Two of these run lengthwise under the head half of a folding bed base; 40,000 a year. Distances are headward from a datum at the joint between the halves, heights from the floor.

- Two 25 mm wide cross tubes are welded on top at 30 and 265, their undersides at height 324.
- The joining plates lie against both sides, with M8 bolts at 32 and 90, height 309. With the bolt at 32 out, the rail turns 90° about the one at 90.
- While turning, the other half's rail comes to within 2.4 mm of the datum.
- A leg bar's near face stands at 860, heights 284 to 304. Its bracket straddles the rail, 20.8 mm wide inside, with M8 bolts at 793 (height 315) and 846 (height 304).
- Nothing may hang below 284.
- Worst load: 1,240 N down at 433, on a span from 890 headward to 93 footward.
- Open ends take caps with 2 mm flanges; the head end needs none, as the bracket and leg bar close it. Bedrooms can be damp.

The load stands 457 mm from one support and 526 mm from the other, so the rail sees at most 1,240 × 457 × 526 / 983 = 303 N·m. Stock S355 tube, 20 × 30 × 3 mm, has a modulus of 1,715 mm³ and reaches 177 MPa, half its yield. A 20 mm square tube of the same wall would come to about 340 MPa. The 20 mm width slides into the bracket with 0.4 mm a side.

The rail runs from 2 to 859 mm. At the head that leaves 1 mm to the leg bar, and 13 mm of metal beyond the last bolt's centre, about one and a half hole diameters. At the joint the cap's face lies on the datum. Its lower corner swings 1.2 mm past as the rail turns, which still clears the other rail.

All four cross holes are 8.5 mm for M8, so one drill does them in a jig. The tube is sawn square and drilled. It is powder coated only after the cross tubes are welded on, as the welds need bare steel.

The model, in CadQuery:

```python
"""Head rail. The datum is at x = 0 and headward is -x; z = 0 is the rail's mid-height, 309 above the floor."""

import cadquery as cq

SPLIT_X, SPLIT_GAP = 4, 4
RAIL, BAR = (20, 30, 3), (60, 20, 2.5)
BAR_X = 890
RAIL_LOW = 294
BRACKET_BOLTS = ((793, 315), (846, 304))
FOLD_BOLTS = (-90, -32, 21, 48)
M8_HOLE = 8.5
RAIL_Z, RAIL_END = RAIL_LOW + RAIL[1] / 2, BAR_X - BAR[0] / 2 - 1
HEAD_SPLIT = SPLIT_X - SPLIT_GAP / 2

w, h, wall = RAIL
start, end = -RAIL_END, HEAD_SPLIT - 4
cross = [(-x, z - RAIL_Z) for x, z in BRACKET_BOLTS] + [(x, 0) for x in FOLD_BOLTS[:2]]

bore = (
    cq.Workplane("YZ", origin=(start, 0, 0))
    .rect(w - 2 * wall, h - 2 * wall)
    .extrude(end - start)
    .edges("|X")
    .fillet(0.5 * wall)
)
holes = cq.Workplane("XZ").pushPoints(cross).circle(M8_HOLE / 2).extrude(w, both=True)

result = (
    cq.Workplane("YZ", origin=(start, 0, 0))
    .rect(w, h)
    .extrude(end - start)
    .edges("|X")
    .fillet(1.5 * wall)
    .cut(bore)
    .cut(holes)
)
```
